This is the long middle piece of the right-hand floor leg of a 2 t crane. It joins a hinged stub at the rear to a wheel housing at the front.

Datum: the leg's hinge axis, 109 mm above the floor, with x along the leg. The stub is a 90 x 50 mm box tube on the hinge's level. It ends in a slanted cut, 35° off square with its foot forward, that crosses the stub's centreline at x = 290. Side plates cover the joint up to x = 435. The housing, also 90 x 50, starts at x = 1,386 with its centre 84 mm above the floor. It points straight ahead, while the leg splays out by 17.5°.

The wheel pushes up with 6.4 kN at x = 1,451 and 20 mm off the leg's line. Proof load is 150%, without set. The leg must pass under a 150 mm gap. 2,000 a year.

I continue the neighbours' 90 x 50 outline, so that the side walls meet at both welds. With its centre 84 mm above the floor, like the housing's, the leg's top is at 129 mm and passes the 150 mm gap.

The moment is greatest where the side plates stop: 6.4 kN x (1,451 - 435) = 6.5 kN·m. A 6 mm wall gives 31.5 cm³, so the stress is 207 MPa, or 311 MPa at proof load. S355 stock tube holds that. The wheel's 20 mm offset twists the closed tube with only about 3 MPa of shear.

The piece needs two saw cuts and no drilling. The rear one is 35° off square to match the stub. Because the leg lies 25 mm lower, that cut crosses its centreline at x = 308. The front one is a 17.5° mitre, so that the square-cut housing points straight ahead. It is welded, then coated with the whole leg.

The model, in FreeCAD:

```python
"""Right leg. x runs forward from the hinge axis; z = 0 is the tube's centreline, 25.2 mm below that axis."""

from math import radians, tan

import FreeCAD as App
import Part
from FreeCAD import Vector

LEG_W, LEG_H, LEG_WALL, LEG_R = 50, 90, 6, 9  # also the wheel housings
FLOOR = 64
SPLAY = 17.5
LEG_L = 1386
LEG_Z = 84
LEG_PIVOT_Z = FLOOR + LEG_H / 2 + 0.2
DROP = LEG_PIVOT_Z - LEG_Z
STUB_L = 290
SCARF = 35  # the slanted butt weld of stub and leg


def slope(angle):
    return tan(radians(angle))


LEG_START = STUB_L + DROP * slope(SCARF)
side = -1
start = LEG_START
end = LEG_L
length = end - start + 200


def rounded_bar(width, height, radius):
    bar = Part.makeBox(length, width, height, Vector(start - 100, -width / 2, -height / 2))
    long_edges = [e for e in bar.Edges if e.BoundBox.XLength > 1]
    return bar.makeFillet(radius, long_edges)


bore = rounded_bar(LEG_W - 2 * LEG_WALL, LEG_H - 2 * LEG_WALL, LEG_R - LEG_WALL)
tube = rounded_bar(LEG_W, LEG_H, LEG_R).cut(bore)

# side view, with the scarf at the start
scarf_outline = Part.makePolygon([
    Vector(start + LEG_H * slope(SCARF), -LEG_W, -LEG_H),
    Vector(end + 100, -LEG_W, -LEG_H),
    Vector(end + 100, -LEG_W, LEG_H),
    Vector(start - LEG_H * slope(SCARF), -LEG_W, LEG_H),
    Vector(start + LEG_H * slope(SCARF), -LEG_W, -LEG_H),
])
scarfed = Part.Face(scarf_outline).extrude(Vector(0, 2 * LEG_W, 0))

# plan view, with the splay at the end
splay_outline = Part.makePolygon([
    Vector(start - 100, -LEG_W, -LEG_H),
    Vector(end - LEG_W * slope(side * SPLAY), -LEG_W, -LEG_H),
    Vector(end + LEG_W * slope(side * SPLAY), LEG_W, -LEG_H),
    Vector(start - 100, LEG_W, -LEG_H),
    Vector(start - 100, -LEG_W, -LEG_H),
])
splayed = Part.Face(splay_outline).extrude(Vector(0, 0, 2 * LEG_H))

result = tube.common(scarfed).common(splayed)
Part.show(result)
```
